- Task: connects a motor to the clockwise rotor of a quadcopter, centres it and turns it.
- z = 0 is the top of the motor's bell. A boss 7 mm across and 6 mm high stands on it; air vents start 10.75 mm from the axis.
- The shaft is 3 mm, ends at z = 16.5, and has a flat centred on z = 13.5.
- Rotor hub: underside at z = 17.5, 21 mm across, 4.4 mm thick, with a 4.2 mm hole. The recess below is 8 mm across with flats 5 mm apart, 2.6 mm deep.
- A self-locking M4 nut, threaded 7.2 mm deep, holds the rotor.
- Anticlockwise rotors have a recess of 7 mm with flats 6 mm apart and must not fit.
- Thrust 4.8 N, torque 0.11 N m, up to 3,000 rpm; mass counts.
- 200 a year.

A rotor on the wrong motor would push the craft down, so the key matters as much as the drive. The spigot is 7.96 mm across with flats 4.9 mm apart: an easy fit in its own recess, and too wide for the 7 mm one. It is 2.4 mm high in a 2.6 mm recess, so the nut clamps the hub on the broad face and not on the key.

The part is turned from aluminium bar, the flats are milled, and it is anodised. An M4 stud, cut in one piece with it, ends 6.4 mm above the hub, inside the nut's 7.2 mm.

To save mass, the waist is 14 mm between two 20 mm rims, and the lower 11 mm is hollow at 12.4 mm, which leaves a 0.8 mm wall and clears the bell's boss. The foot stays inside the vents.

Above the hollow, a 3.02 mm reamed bore takes 5.5 mm of shaft, and an M3 set screw bears on the flat.

The part in build123d (millimetres):

```python
"""Rotor driver CW."""

from math import radians, tan
from build123d import *

M3 = 3
M4 = 4
LEAD_IN = 0.3
DRIVER_H, DRIVER_D, DRIVER_WAIST, DRIVER_RIM = 17.5, 20, 14, 1
DRIVER_HOLLOW, DRIVER_HOLLOW_H, DRIVER_BORE, SET_SCREW_Z = 12.4, 11, 3.02, 13.5
DRIVER_REAMED, DRIVER_DRILL, DRIVER_DRILLED, DRILL_POINT = 17, 2.8, 17.6, 140
CW, CCW = -1, 1
HUB_KEYS = {CW: (8, 5), CCW: (7, 6)}
DRIVER_KEYS, DRIVER_KEY_H = {hand: (d - 0.04, flats - 0.1) for hand, (d, flats) in HUB_KEYS.items()}, 2.4
STUD_L, STUD_TIP, STUD_RELIEF_D, STUD_RELIEF_L = 8.4, 0.5, 3.1, 1.4
UP = (Align.CENTER, Align.CENTER, Align.MIN)


def profile(points, plane=Plane.XZ):
    """A flat outline through corners (u, v), or (u, v, radius) where a corner is rounded."""
    with BuildSketch(plane) as outline:
        with BuildLine():
            Polyline(*[p[:2] for p in points], close=True)
        make_face()
        for u, v, radius in (p for p in points if len(p) == 3):
            fillet(outline.vertices().sort_by_distance((u, v, 0))[0], radius)
    return outline.sketch


hand = CW

rim, waist, stud = DRIVER_D / 2, DRIVER_WAIST / 2, M4 / 2
spigot, flats = (size / 2 for size in DRIVER_KEYS[hand])
neck = DRIVER_H + DRIVER_KEY_H
top, point = neck + STUD_L, DRIVER_DRILLED + DRIVER_DRILL / 2 / tan(radians(DRILL_POINT / 2))
with BuildPart() as part:
    revolve(profile([(DRIVER_HOLLOW / 2, 0), (rim, 0), (rim, DRIVER_RIM), (waist, DRIVER_RIM), (waist, DRIVER_H - DRIVER_RIM),
                     (rim, DRIVER_H - DRIVER_RIM), (rim, DRIVER_H), (spigot, DRIVER_H), (spigot, neck - LEAD_IN), (spigot - LEAD_IN, neck),
                     (STUD_RELIEF_D / 2, neck), (STUD_RELIEF_D / 2, neck + STUD_RELIEF_L), (stud, neck + STUD_RELIEF_L), (stud, top - STUD_TIP), (stud - STUD_TIP, top), (0, top),
                     (0, point), (DRIVER_DRILL / 2, DRIVER_DRILLED), (DRIVER_DRILL / 2, DRIVER_REAMED), (DRIVER_BORE / 2, DRIVER_REAMED),
                     (DRIVER_BORE / 2, DRIVER_HOLLOW_H), (DRIVER_HOLLOW / 2, DRIVER_HOLLOW_H)]), Axis.Z)
    with Locations((0, 0, DRIVER_H)), PolarLocations(flats, 2, 90):
        Box(rim, 2 * rim, DRIVER_KEY_H, align=(Align.MIN, Align.CENTER, Align.MIN), mode=Mode.SUBTRACT)
    with Locations(Pos(0, 0, SET_SCREW_Z) * Rot(-90, 0, 0)):
        Cylinder(M3 / 2, rim, align=UP, mode=Mode.SUBTRACT)

result = part.part
```
